A toy dinosaur's tail sways as it walks. This arm hinges it to the body, and the tail is pushed on last, without tools.

Datum: the upright hinge axis at mid height; x to the rear.

- Body: two bearings, 3.85 mm bore, with inner faces 11 mm above and below the datum and 13.4 mm deep from it. The arm leaves through a window 16 mm high, whose sides stop a bar 4.4 mm wide at 20° each way.
- A centring spring hooks on 8 mm ahead of the axis.
- Tail: two cross walls at x = 15.5 to 16.8 and 21 to 22.3. Each has an upright slot, 11.2 x 4.6 mm, crossed by a level one, 2.4 x 7.4 mm.
- Load: 10 N downward at x = 88.
- Number: 100,000 a year.

The arm must snap, turn and take a bending load, all in one piece. Acetal does all three and needs no bushes.

**Hinge:** journals of 3.6 mm turn in the 3.85 mm bearings. Shoulders of 5.2 mm leave 0.3 mm of play above and below.

**Snap:** two prongs carry 0.6 mm barbs that close behind the second wall. They are 3.5 mm thick at the root and 2 mm thick for the last 7 mm before the barbs. The strain is an estimated 1.8%, which acetal stands. To pull the tail off, each prong must bend 0.5 mm, which takes about 13 N; over the barbs' 56° faces, with friction of 0.2, the pull is about 2 x 13 x 2.4 = 62 N. A shoulder at x = 15.3 stops the tail on the way in.

**Load:** springy prongs should not carry the tail. A stiff tongue between them, 5 mm high, has a level rib that fits the walls' cross slots. If the tongue alone carried 10 N at 78 mm, it would see 780 / 18.3 = 43 MPa. Acetal yields near 65 MPa; ABS would be at its limit.

The blade is 4.4 mm wide to suit the stops. In front, a 1.6 mm lever with an eye takes the spring.

CAD program (CadQuery, mm):

```python
"""Tail arm, drawn with Y up and Z toward the toy's left. An upright pivot with an eye for the spring in front. Behind, a splined tongue carries the tail, and two prongs click into it; it pulls off with about 60 N.
The tongue's nose leads the way in, and ends free in the tail with the gate's vestige."""

import math
import cadquery as cq

DRAFT = 1
TAIL_BLADE, TAIL_BLADE_HIGH, TAIL_PIN, TAIL_WALLS, TAIL_LEVER = 4.4, 11, 3.6, (15.5, 21), 8
TAIL_SPLINE = (1.1, 3.6)  # half height and half width of the rib that carries the tail's weight

half, catch = TAIL_BLADE_HIGH / 2, TAIL_WALLS[1] + 1.5
side = [(-5, 3), (-2, 7), (TAIL_WALLS[0] - 0.2, 7), (TAIL_WALLS[0] - 0.2, half), (catch, half), (catch + 0.4, half + 0.6), (catch + 0.8, half + 0.6), (catch + 3, half - 0.8), (catch + 3, half - 2), (10, half - 2), (10, half - 3), (catch, half - 3), (catch + 3.5, half - 4)]
blade = cq.Workplane("XY").polyline([(x, -y) for x, y in side] + side[::-1]).close().extrude(TAIL_BLADE / 2, both=True)

pin = cq.Workplane("XZ").circle(TAIL_PIN / 2).extrude(13.1, both=True)
collar = cq.Workplane("XZ").circle(TAIL_PIN / 2 + 0.8).extrude(10.7, both=True)

# The lever's outline wraps round two circles; (nx, ny) is the normal of its upper straight side.
tip, root = 1.9, 2.8
nx = (tip - root) / (TAIL_LEVER - 4)
ny = math.sqrt(1 - nx**2)
lever = (
    cq.Workplane("XY")
    .moveTo(-TAIL_LEVER + tip * nx, tip * ny)
    .threePointArc((-TAIL_LEVER - tip, 0), (-TAIL_LEVER + tip * nx, -tip * ny))
    .lineTo(-4 + root * nx, -root * ny)
    .threePointArc((-4 + root, 0), (-4 + root * nx, root * ny))
    .close()
    .moveTo(-TAIL_LEVER, 0)
    .circle(0.7)
    .extrude(0.8, both=True)
)

x0, x1 = TAIL_WALLS[0] - 1, catch - 0.1
spline = (
    cq.Workplane("XY")
    .center((x0 + x1) / 2, 0)
    .rect(x1 - x0, 2 * TAIL_SPLINE[0])
    .extrude(TAIL_SPLINE[1], both=True, taper=DRAFT)
)

result = blade.union(pin).union(collar).union(lever).union(spline)
```
